A drone's landing gear is built from round tubes of 14 mm outside diameter with walls of 1 to 2 mm. They meet at twelve places, always at 90°, with one tube running through and the other ending at it. Design the piece from which these joints are made.

- Datum: where the two axes cross.
- The ending tube stops 9 mm from the through tube's axis.
- An M3 bolt crosses the through tube at the datum, and another crosses the ending tube 21 mm from it. Both stand square to the plane of the two tubes.
- Tubes are already joined into larger groups, so the joint must close round them from outside.
- Hard landings push the ending tube inward with 125 N or pull it outward with 100 N.
- Through tubes have at least 20 mm free on each side of the datum.
- Wet fields, sun and crop chemicals.
- Twelve joints for each of 60 drones a year.

Each joint is split in the plane of its tubes, so it closes from both sides. The shape is symmetrical, and two equal halves make a joint. That means 1,440 identical pieces a year, enough for one injection mould. I choose PA6-GF30 for its stiffness under the bolts, in a black, UV-stabilised grade because of the sun.

Each half stops 0.3 mm short of the middle plane, so the bolts press the halves onto the tubes before they touch each other. The through seat is 40 mm long with a wall of about 3 mm, and the branch reaches 30 mm. A shoulder 9 mm from the crossing takes the push: 125 N on the end of a 1 mm wall is only about 3 MPa. The bolt takes the pull.

A 3 mm web fills the corners between the arms, with 1 mm fillets. Flat-topped bosses of 7.7 mm give the bolt heads and nuts a square seat on the round back. Outside faces and shoulder have 1° draft and the bolt holes taper too, so the half leaves a plain two-part mould without slides.

CAD program (FreeCAD, mm):

```python
"""Tee half. Two equal halves make a tee. The branch tube stops on a shoulder, and a bolt through each tube draws the halves onto it."""

import math

import FreeCAD as App
import Part
from FreeCAD import Vector

TUBE_D = 14
TUBE_GAP = TUBE_D / 2 + 2
TEE_WALL, TEE_RUN, TEE_BRANCH, TEE_WEB, TEE_GAP, TEE_DRAFT, TEE_BLEND = 3, 20, 30, 19, 0.3, 1, 1
TEE_BOLT = 21
TEE_GRIP = 9.8
TEE_BOSS = 8
TEE_CLEAR = 3.3


def run_cylinder(radius):
    """A cylinder along x, centred on the origin."""
    cylinder = Part.makeCylinder(radius, 3 * TEE_RUN, Vector(0, 0, -1.5 * TEE_RUN))
    return cylinder.rotated(Vector(0, 0, 0), Vector(0, 1, 0), 90)


def branch_cylinder(radius):
    """A cylinder from the origin along +y."""
    return Part.makeCylinder(radius, 2 * TEE_BRANCH).rotated(Vector(0, 0, 0), Vector(1, 0, 0), -90)


def tapered_pin(radius, height, taper, base):
    """A round pin that narrows upwards by the taper angle."""
    return Part.makeCone(radius, radius - height * math.tan(math.radians(taper)), height, base)


def tapered_prism(points, height, taper):
    """A prism on a convex, counterclockwise polygon, with its sides leaning inwards by the taper angle."""
    inset = height * math.tan(math.radians(taper))
    top = []
    for i, point in enumerate(points):
        a = (point - points[i - 1]).normalize()
        b = (points[(i + 1) % len(points)] - point).normalize()
        top.append(point + (b - a) * (inset / a.cross(b).z) + Vector(0, 0, height))
    wires = [Part.makePolygon(p + p[:1]) for p in (points, top)]
    return Part.makeLoft(wires, True, True)


def tee_body():
    """The outside of a tee's half: the through tube runs along x, and the branch along +y."""
    outer, web = TUBE_D / 2 + TEE_WALL, TEE_GAP + TEE_WALL
    plate = Part.makeBox(3 * TEE_RUN, 2 * TEE_BRANCH, web, Vector(-1.5 * TEE_RUN, 0, 0))
    upper = Part.makeBox(4 * TEE_RUN, 6 * TEE_BRANCH, 2 * outer, Vector(-2 * TEE_RUN, -3 * TEE_BRANCH, 0))
    part = run_cylinder(outer).multiFuse([branch_cylinder(outer - 0.6), plate])
    part = part.common(upper).removeSplitter()

    edges = []
    for e in part.Edges:
        c = e.CenterOfMass
        if c.z > web - 0.1 and 0 < c.y < 1.5 * TEE_BRANCH and abs(c.x) < 1.4 * TEE_RUN:
            edges.append(e)
    part = part.makeFillet(TEE_BLEND, edges)

    bosses = [tapered_pin(TEE_BOSS / 2, outer + 1, TEE_DRAFT, Vector(0, y, 0)) for y in (0, TEE_BOLT)]
    part = part.multiFuse(bosses).removeSplitter()

    half = [(TEE_RUN, -2 * outer), (TEE_RUN, TEE_WEB), (outer + 2, TEE_BRANCH)]
    outline = [Vector(x, y, TEE_GAP) for x, y in half + [(-x, y) for x, y in half[::-1]]]
    return part.common(tapered_prism(outline, TEE_GRIP - TEE_GAP, TEE_DRAFT))


body = tee_body()

beyond = Part.makeBox(2 * TUBE_D, 2 * TEE_BRANCH, 4 * TUBE_D, Vector(-TUBE_D, 0, -2 * TUBE_D))
beyond.Placement = App.Placement(Vector(0, TUBE_GAP, TUBE_D / 2), App.Rotation(Vector(1, 0, 0), -TEE_DRAFT))
branch = branch_cylinder(TUBE_D / 2).common(beyond)

part = body.cut(run_cylinder(TUBE_D / 2)).cut(branch)
for y in (0, TEE_BOLT):
    part = part.cut(tapered_pin(TEE_CLEAR / 2, TUBE_D, 0.6, Vector(0, y, TUBE_D / 2 - 1)))

result = part.removeSplitter()
Part.show(result)
```
